A rubber safety edge runs round both sides and the rear of a driverless truck, just above the floor. It needs a stiff, continuous backing; 200 trucks a year.

In plan, x runs back from the load axle and y out from the centre plane. The backing hangs from flat steel plates, 6 mm thick, whose underside is 54 mm above the floor. Their outer edge runs along y ±522 from x 385, turns with a radius of 80 mm, and crosses the rear at x 1,380. The rubber edge is 28 mm high, with its top level with the plates' underside, and sits on the backing's outer face without a break.

Design for 750 N pressing in at any point. Keep at least 20 mm of clearance to the floor.

The rubber edge wants one smooth face round two corners, so I bend the backing in one piece instead of welding corners in. Flat bar of S235, 12 x 25 mm, is bent the easy way, across its 12 mm. At a mean radius of 80 mm the outer fibre stretches by 6 / 80 = 7.5 %, which mild steel bears cold.

The bar stands on edge under the plates, from 54 down to 29 mm above the floor. It backs 25 of the rubber's 28 mm.

Its middle line follows the plates' outer edge. Half the thickness lies under the plate and 6 mm stand out, which makes a ledge for a fillet weld from above. The outer face stays free of weld for the rubber. Held along the plates, the bar passes 750 N on directly instead of bending over a long span.

The developed length is about 2,965 mm, so a 6 m bar gives two rails with hardly any waste.

The part in build123d (millimetres):

```python
"""Bumper rail. z = 0 is the plates' underside, 54 mm above the floor; the bar reaches down from there."""

import math
from build123d import *

Z = Vector(0, 0, 1)
BUMPER_FRONT = 385
RAIL_HALF = 522
RAIL_REAR = 1380
RAIL_R = 80
RAIL_BAR = (12, 25)


def rounded(corners):
    """A closed wire through corners (u, v) or (u, v, radius)."""
    points, ends, edges = [Vector(c[0], c[1]) for c in corners], [], []
    for k, (point, corner) in enumerate(zip(points, corners)):
        if len(corner) > 2 and corner[2]:
            a, b = (points[k - 1] - point).normalized(), (points[(k + 1) % len(points)] - point).normalized()
            half, r = math.radians(a.get_angle(b)) / 2, corner[2]
            ends.append((point + a * (r / math.tan(half)), point + (a + b).normalized() * (r / math.sin(half) - r), point + b * (r / math.tan(half))))
        else:
            ends.append((point,))
    for end, following in zip(ends, ends[1:] + ends[:1]):
        if len(end) > 1:
            edges.append(Edge.make_three_point_arc(*end))
        if (following[0] - end[-1]).length > 1e-6:
            edges.append(Edge.make_line(end[-1], following[0]))
    return Wire(edges)


def outline(corners, mode=Mode.ADD):
    add(Face(rounded(corners)), mode=mode)


def both(corners, across=1):
    """Half an outline and its mirror image; across is the coordinate that changes its sign."""
    return list(corners) + [tuple(-v if k == across else v for k, v in enumerate(c)) for c in corners[::-1]]


def beside(corners, distance):
    """An open line of corners moved to its left, with concentric radii."""
    points, out = [Vector(c[0], c[1]) for c in corners], []
    ways = [(b - a).normalized() for a, b in zip(points, points[1:])]
    for point, corner, a, b in zip(points, corners, ways[:1] + ways, ways + ways[-1:]):
        moved = point + Z.cross(a + b) * (distance / (1 + a.dot(b)))
        out.append((moved.X, moved.Y, corner[2] - math.copysign(1, a.cross(b).Z) * distance if len(corner) > 2 and corner[2] else 0))
    return out


def strip(corners, thickness):
    """The section of a bent sheet or bar, about its middle line."""
    outline(beside(corners, thickness / 2) + beside(corners, -thickness / 2)[::-1])


RAIL_LINE = both([(BUMPER_FRONT, RAIL_HALF), (RAIL_REAR, RAIL_HALF, RAIL_R)])

with BuildPart() as part:
    with BuildSketch():
        strip(RAIL_LINE, RAIL_BAR[0])
    extrude(amount=-RAIL_BAR[1])

result = part.part
```
